The last gear of a robot vacuum's roller drive has to turn the brush roller, yet let the user take the roller out without tools.

- Datum: roller axis; heights outward from the gear case's inner face (mm).
- The roller's end is a square of 6.24 with corners rounded to 0.7, from -2.5 to -0.1, then tapers up to 5.0. It is tipped by 6° as it leaves.
- Driver: PA6 gear, module 0.6, 38 teeth, shift -0.3, 19.2 away, from 7.3 to 11.5. The ratio is 38 to 26.
- Bearings in the case: a PA6 bush, bore 12.06, from 0 to 2.8; and a sintered bush, bore 4.04, from 11.7 to 15.7.
- 1,250 rpm; 0.055 N·m running, 0.17 N·m jammed.
- Dust and hair at the roller's side.
- 100,000 are needed each year.

Two bearings lie on either side of the teeth, and the piece is built round them. A hub of about 11.8 mm runs in the large bush, and a stub of 3.94 mm in the small one. The gear is therefore held straight even with the roller out.

Acetal runs dry against both the PA6 bush and the PA6 driver, and injection moulding forms teeth, hub and socket in one shot. The 26 teeth are shifted by +0.3 to suit the driver. A jam loads them with 0.17 / 0.0078 = 22 N.

The square socket is 6.4 mm at its mouth, which leaves 0.16 mm on the roller's end, and 10.6 mm deep, well past its tip. Its corners leave about 1.5 mm of hub wall. A shoulder at 3.0 stands just above the large bush and stops the gear from moving inward. The gate sits in a dimple at the end of the stub, so its mark can't touch the bearing.

The model, in CadQuery:

```python
"""Socket gear. Drives the roller's square end."""

import math
import cadquery as cq

DRAFT = 0.6
PLATE = 2
LEVEL_B = (7.3, 11.5)
CASE_IN = 11.7
SHIFT = 0.3
GATE_DIMPLE = 0.6
STAGES = ((0.5, 48), (0.6, 48), (0.7, 44))  # module and teeth of gears in the robot's wheel drives; only the module of 0.6 is used here
SOCKET = 26
SOCKET_BUSH = (4.04, 7, 4)


def polar(r, angle):
    return r * math.cos(math.radians(angle)), r * math.sin(math.radians(angle))


def gear(module, teeth, shift, z0, z1):
    """Involute teeth of 20 degrees with a backlash of 0.16 module a pair; a tooth points along x."""
    pressure, pitch = math.radians(20), module * teeth / 2
    base, tip, root = pitch * math.cos(pressure), pitch + module * (1 + shift), pitch - module * (1.25 - shift)
    involute = lambda a: math.tan(a) - a
    half = lambda r: math.degrees((math.pi / 2 + 2 * shift * math.tan(pressure) - 0.08) / teeth + involute(pressure) - involute(math.acos(min(base / r, 1))))
    middle = pitch + module * shift
    outline = cq.Workplane("XY", origin=(0, 0, z0))
    for k in range(teeth):
        a = 360 * k / teeth
        start = polar(root, a - half(root))
        outline = outline.lineTo(*start) if k else outline.moveTo(*start)
        outline = (
            outline.threePointArc(polar(middle, a - half(middle)), polar(tip, a - half(tip)))
            .lineTo(*polar(tip, a + half(tip)))
            .threePointArc(polar(middle, a + half(middle)), polar(root, a + half(root)))
        )
    return outline.close().extrude(z1 - z0)


def spun(profile):
    """The (r, z) profile revolved about an upright axis."""
    return cq.Workplane("YZ").polyline(profile).close().revolve(360, (0, 0), (0, 1))


tip = CASE_IN + SOCKET_BUSH[2] - 0.6
dimple = 2.4 / 2

body = spun([(0, -1.7), (5.5, -1.7), (5.86, -1.3), (5.93, PLATE + 1), (6.8, PLATE + 1), (6.9, LEVEL_B[0]), (0, LEVEL_B[0])])
pin = spun([
    (0, LEVEL_B[1]),
    (1.97, LEVEL_B[1]),
    (1.97, tip - 0.3),
    (1.75, tip),
    (dimple + GATE_DIMPLE * math.tan(math.radians(10)), tip),
    (dimple, tip - GATE_DIMPLE),
    (0, tip - GATE_DIMPLE),
])
square = (
    cq.Workplane("XY", origin=(0, 0, -1.7))
    .placeSketch(cq.Sketch().rect(6.4, 6.4).vertices().fillet(0.5))
    .extrude(LEVEL_B[0] + 1.6 + 1.7, taper=DRAFT)
)

result = gear(STAGES[1][0], SOCKET, SHIFT, *LEVEL_B).union(body).union(pin).cut(square)
```
